Vacuum passes a robot's elbow through a small rotary fitting on the joint's axis. This part holds the fitting from the forearm's side and leads the vacuum on to the forearm's tube. Datum: elbow axis x = 0, z = 0 on the forearm's floor, x along the clear strip.

- Fitting: M5 stem 3 long, 10 mm hexagon, 22 long below its seat. It hangs into a well of 12 diameter in a post whose top is at z = 16; the well's floor is at z = −2.
- Around the post, out to radius 17, an earth wire and a belt fill the space up to z = 23.5.
- Floor: M3 threads at x = 44 and 53.
- Clear strip between the belt runs: 18 wide, to x = 62. Lid at z = 33.5.
- Forearm tube: on an M5 barb fitting, leaving along +x.
- Pushing the tube in from below lifts with 20 N.
- 400 a year, leak-tight at −60 kPa.

The fitting must hang over the post while its support stands outside radius 17. That makes a Z-shaped bracket, and with the duct drilled inside it there is no extra tube or joint to leak. I mill the profile from 6061 lying on its side, 10 wide, and drill the ports in a jig.

The arm's underside is at z = 24, just over the wire, so the fitting ends at z = 2, 4 mm above the well's floor. The arm is 9 thick and stops 0.5 below the lid. The leg stands from x = 22 to 30, and a 4 mm foot runs out to x = 58 over both threads.

One 3 mm hole from the leg's outer face runs to the elbow axis and meets the fitting's thread. Its mouth is tapped M5 for the barb, so nothing needs plugging.

A 20 N push bends the foot most at the nearer screw: 0.88 N m on the 6.6 x 4 section left there is 50 MPa.

The part in build123d (millimetres):

```python
"""Swivel holder. It stands in the forearm and hangs the elbow's rotary fitting into the post; a duct leads from that to the forearm's tube."""

import math
from typing import NamedTuple
from build123d import *

EDGE = 0.5
PITCH = {2.5: 0.45, 3: 0.5, 4: 0.7, 5: 0.8, 8: 1.25}
CLEARANCE = {2.5: 2.9, 3: 3.4, 4: 4.5, 5: 5.5}        # ISO 273 medium
COUNTERBORE = {3: 6, 4: 8, 5: 9.5}
SINK, POINT = 2.24, 140            # ISO 10642 head, in diameters; drill point
HOLDER_W = 10
HOLDER_ARM = (-6, 24, 33)
HOLDER_LEG = (22, 30)
HOLDER_FOOT = (58, 4)
HOLDER_SCREWS = (44, 53)
HOLDER_DUCT = (3, 29)
DOWN, UP = (0, 0, -1), (0, 0, 1)
ORIGIN = [(0, 0)]


class Bore(NamedTuple):
    kind: str
    d: float
    at: tuple
    way: tuple
    depth: float
    through: bool = True
    sink: float = 0
    pitch: float = 0

    @property
    def drill_d(self):
        if self.kind == "tapped":
            return round(self.d - self.pitch, 2 if self.d < 3 else 1)
        return CLEARANCE[self.d] if self.kind in ("clear", "counterbored", "countersunk") else self.d

    @property
    def drill_depth(self):
        return self.depth + (0 if self.through else {"tapped": 3 * self.pitch, "reamed": 1}.get(self.kind, 0))

    def section(self):
        """Radius and depth, from the mouth inward."""
        r, end = self.drill_d / 2, self.drill_depth + 0.5 * self.through
        mouth = {"tapped": [(self.d / 2, 0), (self.d / 2, end)] if self.through else [(self.d / 2, 0), (self.d / 2, self.depth), (r, self.depth), (r, end)],
                 "counterbored": [(COUNTERBORE.get(self.d, 0) / 2, 0), (COUNTERBORE.get(self.d, 0) / 2, self.sink), (r, self.sink), (r, end)],
                 "countersunk": [(SINK * self.d / 2, 0), (r, SINK * self.d / 2 - r), (r, end)],
                 **dict.fromkeys(("seat", "eased"), [(r + EDGE, 0), (r, EDGE), (r, end)])}.get(self.kind, [(r, 0), (r, end)])
        point = 0 if self.through or self.kind in ("seat", "flat") else r / math.tan(math.radians(POINT / 2))
        return [(0, 0), *mouth, (0, end + point)]


def down(z, points):
    return [((x, y, z), DOWN) for x, y in points]


def up(z, points):
    return [((x, y, z), UP) for x, y in points]


def sideways(x, points):
    """Mouths in the face at x, given as (y, z), that lead toward the middle."""
    return [((x, y, z), (-math.copysign(1, x), 0, 0)) for y, z in points]


def bores(kind, d, mouths, depth, through=True, sink=0, pitch=None):
    return [Bore(kind, d, at, way, depth, through, sink, (pitch or PITCH[d]) if kind == "tapped" else 0) for at, way in mouths]


def blind(kind, d, mouths, depth):
    return bores(kind, d, mouths, depth, through=False)


def drill(holes):
    cutters = [Plane(h.at, z_dir=h.way) * Solid.revolve(Face(Wire.make_polygon([(r, 0, t) for r, t in h.section()])), 360, Axis.Z) for h in holes]
    add(cutters, mode=Mode.SUBTRACT)


def figure(points):
    turn = sum(a[0] * b[1] - a[1] * b[0] for a, b in zip(points, [*points[1:], points[0]]))
    with BuildSketch(mode=Mode.PRIVATE) as sketch:
        Polygon(*(points if turn > 0 else points[::-1]), align=None)
    return sketch.sketch


def rounded(sketch, r, where):
    """The sketch with its sharp corners rounded, where(x, y) choosing among them."""
    face = sketch.faces()[0]
    def sharp(v):
        ways = [e.tangent_at(0 if (e @ 0 - Vector(v)).length < 1e-4 else 1) for e in face.edges() if min((e @ t - Vector(v)).length for t in (0, 1)) < 1e-4]
        return len(ways) == 2 and abs(ways[0].dot(ways[1])) < 0.9999
    return Sketch([face.fillet_2d(r, [v for v in face.vertices() if sharp(v) and where(v.X, v.Y)])])


HOLDER_MOUNTS = bores("clear", 3, down(HOLDER_FOOT[1], [(x, 0) for x in HOLDER_SCREWS]), HOLDER_FOOT[1])
HOLDER_PORT = sideways(HOLDER_LEG[1], [(0, HOLDER_DUCT[1])])
HOLDER_HOLES = [*HOLDER_MOUNTS, *blind("plain", HOLDER_DUCT[0], HOLDER_PORT, HOLDER_LEG[1]), *blind("tapped", 5, HOLDER_PORT, 5), *blind("tapped", 5, up(HOLDER_ARM[1], ORIGIN), 4)]

(tip, under, top), (near, far), (toe, foot) = HOLDER_ARM, HOLDER_LEG, HOLDER_FOOT
outline = figure([(near, 0), (toe, 0), (toe, foot), (far, foot), (far, top), (tip, top), (tip, under), (near, under)])
with BuildPart() as part:
    extrude(Plane.XZ * rounded(outline, 2.2, lambda x, y: (x, y) in ((near, under), (far, foot))), amount=HOLDER_W / 2, both=True)
    drill(HOLDER_HOLES)

result = part.part
```
